- Closes one end of a foosball table's cabinet, ties the two side boards together, and lets a child reach in for the ball.
- Datum: middle of the panel's lower edge.
- Side boards: 9 mm thick, inner faces 352 mm apart. Countersunk 4 x 40 mm screws come through them at heights 18 and 50 mm, 7.5 mm in from the panel's outer face.
- Ledge: glued on the top edge, at height 68 mm.
- Goal rim: its spigot, a round-ended slot of 80 x 41 mm, enters from outside, centred at height 27 mm. Two 2.9 mm screws at 46.5 mm either side of centre pass through into a goal box that lies against the inner face.
- Load: a child leaning on the ledge, 300 N down.
- Indoors, dry; 60,000 a year.

The panel is a flat board with one opening, so I rout it from MDF sheet and paint it, leaving the glue face bare.

The screws in its ends settle the thickness. At 15 mm they run in the middle of the edge, with 5.5 mm of board on either side. A 9 mm board would leave 2.5 mm and be likely to split. Each screw has 31 mm in the panel, so the 2.8 mm pilots are 33 mm deep, drilled in a jig. Four screws hold the panel; if the child leans right at one side, the two there carry about 150 N each.

The opening is 80.5 x 41.5 mm, which gives the spigot 0.25 mm all round. The rim's screws pass through plain 3.4 mm holes, since they grip in the goal box behind.

The weak place is the strip under the opening, only about 6 mm high. The rim's flange will cover most of it, but it needs care in handling before assembly.

The part in OpenSCAD (millimetres):

```openscad
// End panel, lying flat: y is the height above its lower edge, and the inner face is z = 0.

$fn = 96;

WIDTH = 370;
SIDE_T = 9;
INSIDE = WIDTH - 2 * SIDE_T;
FIT = 0.5;
END_H = 68;
END_T = 15;
OVAL_W = 77;
OVAL_H = 38;
OVAL_Z = 27;
CORNER_ZS = [18, 50];
EDGE_PILOT = 2.8;
EDGE_PILOT_L = 33;
RIM_SCREW_X = 46.5;
SPIGOT_T = 1.5;
RIM_HOLE = 3.4;

RIM_SCREWS = [for (x = [-RIM_SCREW_X, RIM_SCREW_X]) [x, OVAL_Z]];
CUTOUT_W = OVAL_W + 2 * SPIGOT_T + FIT;
CUTOUT_H = OVAL_H + 2 * SPIGOT_T + FIT;

eps = 0.01;

// A blind hole down from z = 0, with the drill's point.
module drilled(d, depth) {
    rotate_extrude()
        polygon([[0, eps], [0, -depth - 0.3 * d], [d / 2, -depth], [d / 2, eps]]);
}

// Pilot holes in both ends of a board that spans the cabinet.
module edge_pilots(heights, thickness) {
    for (s = [-1, 1], z = heights)
        translate([s * INSIDE / 2, z, -thickness / 2])
            rotate([0, s * 90, 0])
                drilled(EDGE_PILOT, EDGE_PILOT_L);
}

module slot(length, d) {
    hull()
        for (s = [-1, 1])
            translate([s * (length - d) / 2, 0])
                circle(d = d);
}

module end() {
    difference() {
        translate([0, 0, -END_T])
            linear_extrude(END_T)
                difference() {
                    translate([0, END_H / 2])
                        square([INSIDE, END_H], center = true);
                    translate([0, OVAL_Z])
                        slot(CUTOUT_W, CUTOUT_H);
                    for (p = RIM_SCREWS)
                        translate(p)
                            circle(d = RIM_HOLE);
                }
        edge_pilots(CORNER_ZS, END_T);
    }
}

end();
```
